Mains wiring enters a water chiller from above and must be enclosed where the fitter joins it. The datum is the middle of the enclosure's upper front edge, seen from its open front.

- It hangs against the underside of the cabinet's 1 mm steel top.
- A 22.2 mm conduit hole in the top is centred 22 mm behind the datum.
- The opening in the panel in front is 54 mm wide and 100 mm high. Between that panel and the enclosure, a flange of the cabinet's top hangs down to 13 mm below the datum.
- On the back: a terminal strip 23 × 16.5 mm, centred 10 mm left and 50 mm down, with two 2.2 mm tapping screws 8 mm apart; and an M4 earth stud 14 mm right and 55 mm down.
- Three leads enter from below through a rubber grommet made for a 12 mm hole in 1 mm sheet.
- A thermostat bracket is attached to the right side, 18 to 66 mm down.
- 115 V, indoors; the metal must be earthed. 2,000 a year.

Steel serves as both enclosure and earth path, so I choose 1 mm galvanised sheet, laser cut and folded on the press brake. A back wall with four folded sides leaves the front open for the fitter, who reaches in below the top's flange. It can be spot welded to the steel top, which needs no screws inside the wiring space.

The outside is 54 × 100 mm to match the panel opening, and 48 mm deep. That leaves 14.5 mm of metal behind the conduit hole. The sides stop short of each other at the corners, so the folds do not collide.

The conduit hole is 23 mm, 0.8 mm over the one above it, so that a small welding error does not narrow the passage. The lower wall has the 12 mm grommet hole at its middle. The back has two 1.7 mm pilots for the strip and a 4 mm hole for the pressed-in earth stud.

The model, in CadQuery:

```python
"""Junction box."""

import cadquery as cq

T = 1
END_BEND = 3 * T  # from the cabinet's end face back to the box's front edge
CONDUIT_D, CONDUIT_Y = 22.2, 25  # 1/2 in trade-size conduit; its middle, from the same end face
BOX_W, BOX_D, BOX_H = 54, 48, 100
STRIP_AT = (-10, -50)
STRIP_PITCH = 8
EARTH_AT = (14, -55)
GROMMET_HOLE = 12

STRIP_SCREWS = [(STRIP_AT[0] + s * STRIP_PITCH / 2, STRIP_AT[1]) for s in (-1, 1)]


def bent_sheet(width, length, t=T):
    """U-shaped sheet, open towards -Y, with its length centred along Z."""
    side = width / 2
    return (
        cq.Workplane("XY", origin=(0, 0, -length / 2))
        .polyline([
            (-side, 0), (-side, BOX_D), (side, BOX_D), (side, 0),
            (side - t, 0), (side - t, BOX_D - t), (t - side, BOX_D - t), (t - side, 0),
        ])
        .close()
        .extrude(length)
        .edges("|Z and >>Y[-2]").fillet(t)  # inside
        .edges("|Z and >Y").fillet(2 * t)  # outside
    )


corner = 2 * T
sides = bent_sheet(BOX_W, BOX_H - 2 * corner)
ends = bent_sheet(BOX_H, BOX_W - 2 * corner).rotate((0, 0, 0), (0, 1, 0), 90)
box = sides.union(ends).translate((0, 0, -BOX_H / 2))

conduit = (
    cq.Workplane("XY", origin=(0, CONDUIT_Y - END_BEND, 0))
    .circle((CONDUIT_D + 0.8) / 2)
    .extrude(-T)
)
grommet = (
    cq.Workplane("XY", origin=(0, BOX_D / 2, -BOX_H))
    .circle(GROMMET_HOLE / 2)
    .extrude(T)
)
back = cq.Workplane("XZ", origin=(0, BOX_D, 0))
earth = back.pushPoints([EARTH_AT]).circle(4 / 2).extrude(T)
strip = back.pushPoints(STRIP_SCREWS).circle(1.7 / 2).extrude(T)

result = box.cut(conduit).cut(grommet).cut(earth).cut(strip)
```
